Design the upper shell of a bench tube shaker, wiped with ethanol; 3,000 are made a year. Heights count from the bench, x and y from the footprint's centre, y rearward. It sits on a 190 x 265 mm base at height 22, over an inner lip 2.5 mm high, and takes 3.5 mm tapping screws from below at (±82, ±83), height 62. A tray plate, 162 x 150 mm and 2.5 mm thick, centred at y 43, is taped in over a 7 mm border with 1 mm foam; its top lies 3 mm below the deck at height 84. Two wire clips are held from below by 2.9 mm tapping screws at (79.5, 55) and (79.5, -8), height 67. The keypad film, 163 x 63.5 x 0.25 mm, lies on a face sloping 32.5° through (y -96.5, height 79.5). Its circuit board lies 9.3 mm beneath, on five 2.2 mm tapping screws square to the slope. It carries a 94 x 24 mm display, centred 3.5 mm up the slope from that point, and a row of five keys 25 mm apart, centred 20 mm down the slope from it. The rear wall holds a 50 mm fan at height 50, a 21 x 15 mm rocker switch and an M12 socket.

The shell is large, visible and full of bosses, so it is moulded in ABS V0 with a 2.5 mm wall. Its sides lean 4°, which releases it from the mould without separate draft.

The tray sits in a recess with 0.3 mm of play, on a ledge 8 mm wide, so the 7 mm tape is backed all round. The keypad's recess is 0.25 mm deep, so the film's edge lies flush and doesn't catch a cloth. Its walls are opened to the vertical pull.

Bosses square to the sloping face would be undercut. The five board bosses stand upright instead, are cut off parallel to the slope, and get their 1.8 mm pilot holes by drilling afterwards.

The grille, switch and socket openings all run straight rearward, so one slide forms them. Flats in the socket's hole stop it turning when its nut is tightened. A half lap at the seam takes the base's lip.

The model, in FreeCAD:

```python
"""Housing."""

import math

import FreeCAD as App
import Part
from FreeCAD import Vector


def grid(x, y):
    return [(i * x, j * y) for i in (-1, 1) for j in (-1, 1)]


def at(x, y, z):
    return App.Placement(Vector(x, y, z), App.Rotation())


CASE = 190, 265, 25, 38  # width, length, front and rear corner radius
WALL, LEAN, DRAFT = 2.5, 4, 2
SEAM_Z = 22
DECK_Z = 84
EDGE_R = 7
CONSOLE_R = 10
LIP_H, LIP_PLAY = 2.5, 0.2  # half lap at the seam
CONSOLE_Y, CONSOLE_LEAN, SLOPE = -42, 38, 32.5
PANEL = App.Placement(Vector(0, -96.5, 79.5), App.Rotation(Vector(1, 0, 0), SLOPE))
CONSOLE_BACK = App.Placement(Vector(0, CONSOLE_Y, DECK_Z), App.Rotation(Vector(1, 0, 0), CONSOLE_LEAN - 90))
DECK = at(0, 0, DECK_Z)
REAR_Z = 50  # height of the fan in the rear wall
REAR = App.Placement(
    Vector(0, CASE[1] / 2 - (REAR_Z - SEAM_Z) * math.tan(math.radians(LEAN)), REAR_Z),
    App.Rotation(Vector(0, 0, 1), 180) * App.Rotation(Vector(1, 0, 0), 90 - LEAN),
)
SWITCH_XY, SOCKET_XY, SWITCH_CUT, SOCKET_D, SOCKET_FLATS = (-45, 11), (-45, -12), (19.4, 13), 12, 11  # 21 x 15 rocker, M12 socket
FAN_HOLES = grid(20, 20)
VENT_W, VENT_PITCH = 4, 6  # air slots at the back
TOWERS, TOWER_Z = grid(82, 83), 62
OVERLAY, OVERLAY_T = (163, 63.5, 20, 6), 0.25
WINDOW_Y = 3.5
KEYS = [(i * 25, -20) for i in range(-2, 3)]
KEY_RISE = 0.6
KEY_H = 9.5
KEY_GAP = 0.15
KEY_OPENING = 17
PANEL_DEPTH = OVERLAY_T + KEY_H + KEY_GAP - KEY_RISE
DISPLAY_W = 94
DISPLAY_H = 24
PANEL_HOLES, PILOT_D = [(-56, 12), (56, 12), (-37.5, -22), (37.5, -22), (12.5, -22)], 1.8
ORBIT_Y = 43
TRAY, TRAY_DEPTH, TRAY_EDGE, TRAY_PLAY = (162, 150, 22, 33), 3, 1.5, 0.3
LEDGE = 8
TAPE_T = 1
LOOM_BOSSES = [(79.5, 55), (79.5, -8)]
LOOM_BOSS_H = 8
TRAY_Z = DECK_Z - TRAY_DEPTH - WALL
LEDGE_Z = TRAY_Z - TAPE_T - WALL


def line(a, b):
    return Part.LineSegment(Vector(*a), Vector(*b)).toShape()


def arc(a, b, c):
    return Part.Arc(Vector(*a), Vector(*b), Vector(*c)).toShape()


def outline(width, length, front_r, rear_r, grow=0):
    x, y = width / 2 + grow, length / 2 + grow
    f, r = front_r + grow, rear_r + grow
    k = 1 - math.sqrt(0.5)
    return Part.Wire([
        line((f - x, -y, 0), (x - f, -y, 0)),
        arc((x - f, -y, 0), (x - k * f, k * f - y, 0), (x, f - y, 0)),
        line((x, f - y, 0), (x, y - r, 0)),
        arc((x, y - r, 0), (x - k * r, y - k * r, 0), (x - r, y, 0)),
        line((x - r, y, 0), (r - x, y, 0)),
        arc((r - x, y, 0), (k * r - x, y - k * r, 0), (-x, y - r, 0)),
        line((-x, y - r, 0), (-x, f - y, 0)),
        arc((-x, f - y, 0), (k * f - x, k * f - y, 0), (f - x, -y, 0)),
    ])


def slot(length, width, end_r=None):
    """Slot along y, with half round ends unless end_r is given."""
    x = width / 2
    r = end_r or x
    y = length / 2 - r + math.sqrt(r**2 - x**2)
    return Part.Wire([
        line((x, -y, 0), (x, y, 0)),
        arc((x, y, 0), (0, length / 2, 0), (-x, y, 0)),
        line((-x, y, 0), (-x, -y, 0)),
        arc((-x, -y, 0), (0, -length / 2, 0), (x, -y, 0)),
    ])


def tapered(place, size, grow, height, taper):
    """Solid on an outline, narrowing upwards by the taper angle."""
    bottom = outline(*size, grow)
    top = outline(*size, grow - height * math.tan(math.radians(taper)))
    top.translate(Vector(0, 0, height))
    return Part.makeLoft([bottom, top], True, True).transformed(place.toMatrix())


def above(plane, offset=0):
    """Block that fills the space above a plane."""
    block = Part.makeBox(600, 600, 300, Vector(-300, -300, offset))
    return block.transformed(plane.toMatrix())


def face_on(shape, plane, offset=0):
    """The face of a shape that lies in a plane."""
    local = plane.inverse()
    return [f for f in shape.Faces if all(abs(local.multVec(v.Point).z - offset) < 1e-3 for v in f.Vertexes)][0]


def housing_body(inset=0):
    walls = tapered(at(0, 0, SEAM_Z), CASE, -inset, 100, LEAN)

    console = walls.cut(above(CONSOLE_BACK, -inset))
    sides = [e for e in face_on(console, CONSOLE_BACK, -inset).Edges if abs(e.CenterOfMass.x) > 1]
    console = console.makeFillet(CONSOLE_R - inset, sides)
    console = console.cut(above(PANEL, -inset))
    console = console.makeFillet(EDGE_R - inset, face_on(console, PANEL, -inset).Edges)

    body = walls.cut(above(DECK, -inset))
    body = body.makeFillet(EDGE_R - inset, face_on(body, DECK, -inset).Edges)
    body = body.cut(Part.makeBox(400, 200, 200, Vector(-200, CONSOLE_Y - 2 * CONSOLE_R - 200, 0)))
    return body.fuse(console).removeSplitter()


def console_openings():
    window = Part.Face(outline(DISPLAY_W + 2, DISPLAY_H + 2, 1, 1))
    window.translate(Vector(0, WINDOW_Y, 0))
    openings = [window.extrude(Vector(0, 0, -WALL))]
    for x, y in KEYS:
        openings.append(Part.makeCylinder(KEY_OPENING / 2, WALL, Vector(x, y, -WALL)))
    return Part.makeCompound(openings)


def rear_openings():
    """Fan grille, switch and socket."""
    openings = []
    for i in range(-3, 4):
        vent = Part.Face(slot(round(2 * math.sqrt(23**2 - (i * VENT_PITCH) ** 2)), VENT_W))
        vent.translate(Vector(i * VENT_PITCH, 0, 0))
        openings.append(vent)
    for x, y in FAN_HOLES:
        openings.append(Part.Face(Part.Wire(Part.makeCircle(2.6, Vector(x, y, 0)))))
    width, height = SWITCH_CUT
    openings.append(Part.makePlane(width, height, Vector(SWITCH_XY[0] - width / 2, SWITCH_XY[1] - height / 2, 0)))
    socket = Part.Face(slot(SOCKET_D + 0.3, SOCKET_FLATS + 0.3, SOCKET_D / 2 + 0.15))
    socket.rotate(Vector(0, 0, 0), Vector(0, 0, 1), 90)
    socket.translate(Vector(*SOCKET_XY, 0))
    openings.append(socket)
    return Part.makeCompound(openings)


def housing_moulding():
    housing = housing_body().cut(housing_body(WALL))
    housing = housing.cut(tapered(at(0, 0, SEAM_Z), CASE, -WALL / 2, LIP_H + LIP_PLAY, 1))

    bosses = []  # bosses for the base's screws
    for x, y in TOWERS:
        height = DECK_Z - TOWER_Z + (6 if y < CONSOLE_Y else -2)
        foot = Vector(x, y, TOWER_Z)
        boss = Part.makeCone(3.7, 4, height, foot).cut(Part.makeCone(1.45, 1.2, height, foot))
        bosses.append(boss.cut(above(PANEL, -1.5)))
    housing = housing.multiFuse(bosses).removeSplitter()

    ledge = at(0, ORBIT_Y, LEDGE_Z)  # recess and ledge for the tray plate
    housing = housing.fuse(tapered(ledge, TRAY, WALL, DECK_Z - LEDGE_Z - 1.5, -DRAFT)).removeSplitter()
    housing = housing.cut(tapered(ledge * at(0, 0, WALL), TRAY, TRAY_PLAY, DECK_Z - LEDGE_Z, -1)).removeSplitter()
    deck = face_on(housing, DECK)
    rim = [w for w in deck.Wires if not w.isSame(deck.OuterWire)][0]
    housing = housing.makeFillet(TRAY_EDGE, rim.Edges)
    housing = housing.cut(tapered(ledge, TRAY, -LEDGE, WALL, 0))

    feet = [Vector(x, y, LEDGE_Z - LOOM_BOSS_H) for x, y in LOOM_BOSSES]
    housing = housing.multiFuse([Part.makeCone(2.9, 3.1, LOOM_BOSS_H, foot) for foot in feet]).removeSplitter()
    for foot in feet:
        housing = housing.cut(Part.makeCone(1.2, 1.1, LOOM_BOSS_H, foot))

    bosses = []  # upright bosses for the panel board
    spread = 2 * 20 * math.tan(math.radians(0.5))
    for hole in PANEL_HOLES:
        top = slot(10 + spread, 4.3 + spread)
        top.translate(Vector(0, 0, 20))
        boss = Part.makeLoft([slot(10, 4.3), top], True, True)
        boss.translate(PANEL.multVec(Vector(*hole, -PANEL_DEPTH)) + Vector(0, -2, -5))
        bosses.append(boss.common(above(PANEL, -PANEL_DEPTH)).cut(above(PANEL, -1.5)))
    housing = housing.multiFuse(bosses).removeSplitter()

    housing = housing.cut(tapered(PANEL * at(0, 0, -OVERLAY_T), OVERLAY, 0.1, OVERLAY_T, -SLOPE - DRAFT))
    housing = housing.cut(console_openings().transformed(PANEL.toMatrix()))

    openings = rear_openings().transformed((REAR * at(0, 0, -WALL / 2)).toMatrix())
    for depth in (WALL, -WALL):
        housing = housing.cut(openings.extrude(Vector(0, depth, 0)))
    return housing.removeSplitter()


housing = housing_moulding()
for x, y in PANEL_HOLES:
    pilot = Part.makeCylinder(PILOT_D / 2, PANEL_DEPTH, Vector(x, y, -PANEL_DEPTH))
    housing = housing.cut(pilot.transformed(PANEL.toMatrix()))

result = housing.removeSplitter()
Part.show(result)
```
